- Closes a servo motor's rear, carries the rear bearing, houses the encoder and seats two swivelling cable outlets.
- Datum: joint face z = 0, rearward positive; x, y from the motor axis.
- Housing: 82 mm across four crowned faces, corners cut back to x, y ±27 for the mounting screws; 74 mm bore; M4 tie screws at x ±34.6, y ±22.
- Bearing: 32 × 10 mm, front face at z −11, floating, 97 N; its spring washer needs 1.6 mm behind it.
- Encoder: 37.5 mm across, from z 14; two M3 mounts at z 11.7, y ±25.2.
- Cover: joint at z 36.5, spigot 60.94 × 5 mm, four M3 on a 69 mm circle at 45°.
- Outlets: seats at y 44, axes at x ±16, z 15.3, M3 on a 19.8 mm square. An 18 mm spigot with a 19.6 mm snap ring reaches 3.3 mm down, a 60° finger 8 mm. Stop them after 240°.
- Five winding leads pass through; one earth lead ends here.
- IP65, 100 °C, 20,000 a year.

Bearing seat, encoder chamber and outlet pedestal in one piece call for a casting, and 20,000 a year pays for a pressure die in A380. One slide forms the two lead ways, which run across the main draw.

The plate is 4 mm thick at its rim and 3 mm round the hub. A ribbed hub in front carries the 32 mm seat, which runs on 1.6 mm past the bearing for the washer. A 1.25 mm deep groove takes an O-ring that keeps the floating ring from creeping.

Behind, the barrel is about 65 mm across, bored to 61 mm for the cover. The pedestal is cored out between the lead ways, so no thick lump is left there.

Each outlet seat has a counterbore 20.2 mm wide and 3.8 mm deep. The 19.6 mm snap ring cannot open in it. Below, a 60° rib meets the 60° finger, which leaves 240°.

A curved window passes the leads. A bare spot face takes the earth terminal.

The model, in build123d:

```python
"""Rear shield."""

import math
from functools import cache
from build123d import *

FRAME = 82
SHIELD_AT = 139
COVER_AT = 175.5
STOCK = 0.4  # on the die castings' machined faces
ROOT_R = 0.6  # at the roots of cast ribs and bosses, and in the pockets' floors
BOLT_CIRCLE = 95
HUB_WALL = 3.2
RIB_T = 2.4
SPIGOT_L, SPIGOT_WALL, SPIGOT_PLAY = 6.5, 3.4, 0.04
GROOVE_W = 2
GROOVE_DEPTH = 1.15
GROOVE_LAND = 2
CROWN_R = 110
NOTCH, NOTCH_R, SHOULDER_R = 27, 5, 4
STATOR_D = 74
TIE_X = 34.6
TIE_Y = 22
TIE_HOLE = 4.5
TIES = [(sx * TIE_X, sy * TIE_Y) for sx, sy in ((1, 1), (-1, 1), (-1, -1), (1, -1))]
REAR_BEARING, REAR_BEARING_AT = (12, 32, 10, 18.4), 128
WAVE_GAP = 1.6
CREEP_RING_AT, CREEP_GROOVE = REAR_BEARING_AT + REAR_BEARING[2] / 2, 1.25  # an O-ring keeps the floating ring from creeping in its seat
KEEPER_CIRCLE = 48
M3_THREAD = 7
M3_DRILLED = 8.5
SHIELD_T, SHIELD_PARTING, SHIELD_WEB = 4, 3, 1
SHIELD_L = COVER_AT - SHIELD_AT
BARREL_D = 65
CHAMBER_D, COVER_SEAT, CHAMBER_SEAT = 59.4, 61, 5.5
LUG_CIRCLE, LUG_R = 69, 3.4
PEDESTAL_W, PEDESTAL_TOP, PEDESTAL_FROM, PEDESTAL_END = 59.6, 44, 2, 28.8
SOCKET_X, SOCKET_AT, SOCKET_D = 16, 154.3, 19
STOP_R, STOP_SUNK, RING_ROOM = 6.3, 3.8, 20.2
SHAFT_HOLE, BOSS_FOOT = 22, -2.5
SHIELD_RIBS = (8, 119, 180, 225, 315)
SHIELD_POCKETS = [(31.7, 2.8, 12, 46, 5.3), (31.7, 2.8, 12, 12, 5.3), (39.1, 2.6, 8, 34, 5.3), (38.7, 1.8, 12, 13, 2.4)]  # radius, width, arc, angle from the top, floor
WINDOW_R, WINDOW_W, WINDOW_ANGLE, WINDOW_ARC, WINDOW_DRAFT = 23.9, 6.6, 48, 22, 5
TETHER_R, EARTH_AT, EARTH_SEAT, SPOT_FACE = 25.2, (23, -8.5), 7, 8
TETHER_SEAT = 11.7
BASE_HOLES = 19.8
SWIVEL_RANGE = 240
STOP_ANGLE = (360 - SWIVEL_RANGE) / 2


def polar(radius, angle):
    return radius * math.cos(math.radians(angle)), radius * math.sin(math.radians(angle))


def slope(length, angle):
    return length * math.tan(math.radians(angle))


def circle_of(diameter, count, start=0):
    return [polar(diameter / 2, start + k * 360 / count) for k in range(count)]


BASE_SCREWS = [(sx * BASE_HOLES / 2, sy * BASE_HOLES / 2) for sx, sy in ((1, 1), (-1, 1), (-1, -1), (1, -1))]
BOLTS, KEEPER_SCREWS, LUGS = (circle_of(circle, 4, 45) for circle in (BOLT_CIRCLE, KEEPER_CIRCLE, LUG_CIRCLE))
TETHER_SCREWS = circle_of(2 * TETHER_R, 2, 90)


def polygon(points):
    """A sketch through corners (x, y) or (x, y, corner radius)."""
    if sum(a[0] * b[1] - a[1] * b[0] for a, b in zip(points, points[1:] + points[:1])) < 0:
        points = points[::-1]
    with BuildSketch() as shape:
        Polygon(*[p[:2] for p in points], align=None)
        for x, y, radius in (p for p in points if len(p) == 3):
            fillet(shape.vertices().sort_by_distance((x, y, 0))[0], radius)
    return shape.sketch


def profile(points):
    """A half section (radius, z) to revolve about z."""
    return Plane.XZ * polygon(points)


def level(z):
    return Plane.XY.offset(z)


def drafted(sketch, length, angle):
    """A prism on the sketch, whose sides lean in by the draft angle."""
    plane = Plane(sketch.face())
    with BuildPart() as prism:
        extrude(sketch, length)
        sides = [f for f in prism.faces() if abs(f.normal_at().dot(plane.z_dir)) < 0.01]
        draft(sides, plane, math.copysign(1, length) * angle)
    return prism.part


def both_sides(half):
    """An outline from its right half."""
    return half + [(-p[0], *p[1:]) for p in reversed(half)]


def sector(inner, outer, angle, direction):
    with BuildSketch() as shape:
        Circle(outer)
        Circle(inner, mode=Mode.SUBTRACT)
        add(polygon([(0, 0), polar(2 * outer, direction - angle / 2), polar(2 * outer, direction + angle / 2)]), mode=Mode.INTERSECT)
    return shape.sketch


def arc_slot(radius, width, arc, direction):
    with BuildSketch() as slot:
        SlotArc(Edge.make_circle(radius, start_angle=direction - arc / 2, end_angle=direction + arc / 2), width)
    return slot.sketch


def tapped_hole(size, thread, drilled, point=140):
    """A blind tapped hole that goes down from z = 0."""
    core = (size - PITCH[size]) / 2
    tip = slope(core, 90 - point / 2)
    with BuildPart() as hole:
        revolve(profile([(0, 0), (size / 2, 0), (size / 2, -thread), (core, -thread), (core, -drilled), (0, -drilled - tip)]), Axis.Z)
    return hole.part


PITCH = {2.5: 0.45, 3: 0.5, 4: 0.7, 5: 0.8}


def ring_groove(radius, z, depth=GROOVE_DEPTH, width=GROOVE_W):
    """The corners of a ring's groove that starts at z in a spigot; with a negative depth, in a bore."""
    return [(radius, z), (radius - depth, z), (radius - depth, z + width), (radius, z + width)]


@cache
def housing_outline():
    """Four crowned faces; the corners are recessed for the mounting screws."""
    with BuildSketch() as outline:
        Circle(FRAME)
        for angle in range(0, 360, 90):
            with Locations(Rot(0, 0, angle) * Pos(CROWN_R - FRAME / 2, 0)):
                Circle(CROWN_R, mode=Mode.INTERSECT)
        with GridLocations(2 * NOTCH + FRAME, 2 * NOTCH + FRAME, 2, 2):
            RectangleRounded(FRAME, FRAME, NOTCH_R, mode=Mode.SUBTRACT)
        fillet([v for v in outline.vertices() if max(abs(v.X), abs(v.Y)) > NOTCH + NOTCH_R + 1], SHOULDER_R)
    return outline.sketch


SHIELD_SEAT_END = REAR_BEARING_AT + REAR_BEARING[2] + WAVE_GAP - SHIELD_AT
SHIELD_HUB_END = REAR_BEARING_AT - SHIELD_AT - 1
SOCKET_Z = SOCKET_AT - SHIELD_AT


@cache
def chamber_core():
    with BuildPart() as core:
        mouth = CHAMBER_D / 2
        revolve(profile([(0, SHIELD_T), (mouth - slope(SHIELD_L - SHIELD_T, 1.7), SHIELD_T, 1), (mouth, SHIELD_L + STOCK), (0, SHIELD_L + STOCK)]), Axis.Z)
    return core.part


@cache
def socket_cores():
    """The two lead ways through the pedestal; the rib in each stops its connector's swivel."""
    with BuildPart() as cores:
        for side in (-1, 1):
            top = Plane((side * SOCKET_X, PEDESTAL_TOP - STOP_SUNK + STOCK, SOCKET_Z), x_dir=(-side, 0, 0), z_dir=(0, -1, 0))
            with BuildSketch(top):
                Circle(SOCKET_D / 2)
            extrude(amount=-STOP_SUNK - 1, taper=-2)
            with BuildSketch(top):
                Circle(SOCKET_D / 2)
                add(sector(STOP_R, SOCKET_D, STOP_ANGLE, 0), mode=Mode.SUBTRACT)
            extrude(amount=PEDESTAL_TOP - 16, taper=2)
    return cores.part


@cache
def shield_pockets():
    with BuildPart() as pockets:
        for *size, aside, floor in SHIELD_POCKETS:
            for side in (1, -1):
                extrude(level(-STOCK) * arc_slot(*size, 90 + side * aside), floor + STOCK, taper=3)
        fillet(pockets.edges().filter_by(Plane.XY).filter_by_position(Axis.Z, 0, SHIELD_L), ROOT_R)
    return pockets.part


@cache
def shield_casting():
    end, seat, spigot = SHIELD_L + STOCK, REAR_BEARING[1] / 2, STATOR_D / 2
    with BuildPart() as shield:
        add(drafted(level(SHIELD_PARTING) * housing_outline(), SHIELD_T - SHIELD_PARTING, 15))
        add(drafted(level(SHIELD_PARTING) * housing_outline(), -SHIELD_PARTING - STOCK, 6))
        with BuildSketch(level(SHIELD_T)) as barrel:
            Circle(BARREL_D / 2 + 0.55)
            with Locations(*LUGS):
                Circle(LUG_R + 0.55)
            fillet([v for v in barrel.vertices() if abs(math.hypot(v.X, v.Y) - BARREL_D / 2 - 0.55) < 0.01 and abs(v.Y) > 1], 1.5)
        extrude(amount=end - SHIELD_T, taper=1)
        with BuildPart() as pedestal:
            plan = level(SHIELD_PARTING) * polygon(both_sides([(PEDESTAL_W / 2, 10), (PEDESTAL_W / 2, PEDESTAL_TOP + STOCK + 0.4, 1.8)]))
            extrude(plan, PEDESTAL_END - SHIELD_PARTING, taper=1)
            fillet(pedestal.edges().group_by(Axis.Z)[-1].filter_by(lambda e: e.center().Y > 11), 1)
            add(drafted(plan, PEDESTAL_FROM - SHIELD_PARTING, 30))
        # spigot and bearing hub
        revolve(profile([(0, -STOCK), (spigot + STOCK + 0.25, -STOCK), (spigot + STOCK, -SPIGOT_L - STOCK), (0, -SPIGOT_L - STOCK)]), Axis.Z)
        revolve(profile([(spigot - SPIGOT_WALL + 0.1, -SPIGOT_L - STOCK), (spigot - SPIGOT_WALL - 0.4, SHIELD_WEB, 2),
                         (seat + HUB_WALL + 0.5, SHIELD_WEB, 2), (seat + HUB_WALL + 0.1, -SPIGOT_L - STOCK)]), Axis.Z, mode=Mode.SUBTRACT)
        with BuildSketch(level(-SPIGOT_L - STOCK)):
            Circle(seat + HUB_WALL + 0.1)
        extrude(amount=SHIELD_HUB_END + SPIGOT_L, taper=3)
        with BuildSketch(level(SHIELD_WEB + 0.5)):
            with Locations(*[Rot(0, 0, a) * Pos((seat + spigot) / 2, 0) for a in SHIELD_RIBS]):
                Rectangle(spigot - seat - 3, RIB_T + 0.6)
        extrude(amount=-SPIGOT_L, taper=3)
        fillet(shield.edges(Select.NEW), ROOT_R)
        add(chamber_core(), mode=Mode.SUBTRACT)
        for (x, y), height in [(p, TETHER_SEAT) for p in TETHER_SCREWS] + [(EARTH_AT, EARTH_SEAT + 0.5)]:
            with BuildSketch(level(SHIELD_T - 0.5)):
                SlotCenterPoint((1.1 * x, 1.1 * y), (x, y), 8)
                Circle(CHAMBER_D / 2, mode=Mode.INTERSECT)
            extrude(amount=height - SHIELD_T + 0.5, taper=2.5)
            fillet(shield.edges(Select.NEW), ROOT_R)
        with Locations((*EARTH_AT, BOSS_FOOT)):
            Cone(3.3, 3.7, SHIELD_WEB + 0.5 - BOSS_FOOT, align=(Align.CENTER, Align.CENTER, Align.MIN))
        fillet(shield.edges(Select.NEW), ROOT_R)
        revolve(profile([(0, SHIELD_HUB_END - STOCK), (seat - STOCK, SHIELD_HUB_END - STOCK), (seat - STOCK - 0.6, SHIELD_SEAT_END - STOCK, 1.5),
                         (SHAFT_HOLE / 2 + 0.3, SHIELD_SEAT_END - STOCK), (SHAFT_HOLE / 2, SHIELD_T), (0, SHIELD_T)]), Axis.Z, mode=Mode.SUBTRACT)
        extrude(level(SHIELD_T) * lead_window(), -SHIELD_T, taper=-WINDOW_DRAFT, mode=Mode.SUBTRACT)
        add(socket_cores(), mode=Mode.SUBTRACT)
        # cored out under the pedestal and between the lead ways
        add(shield_pockets(), mode=Mode.SUBTRACT)
        with BuildSketch(level(PEDESTAL_END)):
            with Locations((0, (BARREL_D / 2 + PEDESTAL_TOP) / 2 - 0.3)):
                RectangleRounded(6.4, 7.4, 2)
        extrude(amount=-PEDESTAL_END + PEDESTAL_FROM + 3.5, taper=2, mode=Mode.SUBTRACT)
        fillet(shield.edges(Select.LAST).group_by(Axis.Z)[0], ROOT_R)
    return shield.part


def lead_window(width=WINDOW_W):
    return arc_slot(WINDOW_R, width, WINDOW_ARC, WINDOW_ANGLE)


SHIELD_SPIGOT_R = (STATOR_D - SPIGOT_PLAY) / 2
SHIELD_GROOVE_AT, CREEP_GROOVE_AT = -GROOVE_LAND - GROOVE_W, CREEP_RING_AT - SHIELD_AT - GROOVE_W / 2
SHIELD_FRONT = [(SHIELD_SPIGOT_R - 0.4, -SPIGOT_L), (SHIELD_SPIGOT_R, -SPIGOT_L + 1), (SHIELD_SPIGOT_R, 0, 0.4), (FRAME * 0.6, 0)]
SHIELD_SEAT = [(REAR_BEARING[1] / 2 + 0.5, SHIELD_HUB_END), (REAR_BEARING[1] / 2, SHIELD_HUB_END + 0.5), (REAR_BEARING[1] / 2, SHIELD_SEAT_END), (SHAFT_HOLE / 2 - 1, SHIELD_SEAT_END)]
SHIELD_MOUTH = [(COVER_SEAT / 2 + 0.4, SHIELD_L), (COVER_SEAT / 2, SHIELD_L - 1), (COVER_SEAT / 2, SHIELD_L - CHAMBER_SEAT), (COVER_SEAT / 2 - 1.5, SHIELD_L - CHAMBER_SEAT - 1.5)]
PEDESTAL_HOLES = [(side * SOCKET_X + x, SOCKET_Z + y) for side in (1, -1) for x, y in BASE_SCREWS]
PEDESTAL_THREAD, PEDESTAL_DRILLED = 6, 7.2

with BuildPart() as shield:
    add(shield_casting())
    out = SHIELD_HUB_END - 2
    revolve(profile([(0, out), (0, SHIELD_HUB_END), (26, SHIELD_HUB_END), (26, -SPIGOT_L), *SHIELD_FRONT, (FRAME * 0.6, out)]), Axis.Z, mode=Mode.SUBTRACT)
    revolve(profile(ring_groove(SHIELD_SPIGOT_R, SHIELD_GROOVE_AT)), Axis.Z, mode=Mode.SUBTRACT)
    revolve(profile([(0, SHIELD_HUB_END), *SHIELD_SEAT, (0, SHIELD_SEAT_END)]), Axis.Z, mode=Mode.SUBTRACT)
    revolve(profile(ring_groove(REAR_BEARING[1] / 2, CREEP_GROOVE_AT, -CREEP_GROOVE)), Axis.Z, mode=Mode.SUBTRACT)
    revolve(profile([(0, SHIELD_L), *SHIELD_MOUTH, (0, SHIELD_MOUTH[-1][1])]), Axis.Z, mode=Mode.SUBTRACT)
    split(bisect_by=level(SHIELD_L), keep=Keep.BOTTOM)
    split(bisect_by=Plane.ZX.offset(PEDESTAL_TOP), keep=Keep.BOTTOM)
    with Locations(*TIES):
        Hole(TIE_HOLE / 2)
    with Locations((*EARTH_AT, EARTH_SEAT)):
        Cylinder(SPOT_FACE / 2, 1, align=(Align.CENTER, Align.CENTER, Align.MIN), mode=Mode.SUBTRACT)  # bare spot face for the earth terminal
        Cylinder(1.5, EARTH_SEAT - BOSS_FOOT, align=(Align.CENTER, Align.CENTER, Align.MAX), mode=Mode.SUBTRACT)
    with Locations(*[(x, y, SHIELD_L) for x, y in LUGS], *[(x, y, TETHER_SEAT) for x, y in TETHER_SCREWS]):
        add(tapped_hole(3, M3_THREAD, M3_DRILLED), mode=Mode.SUBTRACT)
    # these counterbores keep the swivels' wire rings from opening
    with Locations(*[Location((side * SOCKET_X, PEDESTAL_TOP, SOCKET_Z), (-90, 0, 0)) for side in (1, -1)]):
        Hole(RING_ROOM / 2, STOP_SUNK)
    with Locations(*[Location((x, PEDESTAL_TOP, z), (-90, 0, 0)) for x, z in PEDESTAL_HOLES]):
        add(tapped_hole(3, PEDESTAL_THREAD, PEDESTAL_DRILLED), mode=Mode.SUBTRACT)

result = shield.part
```
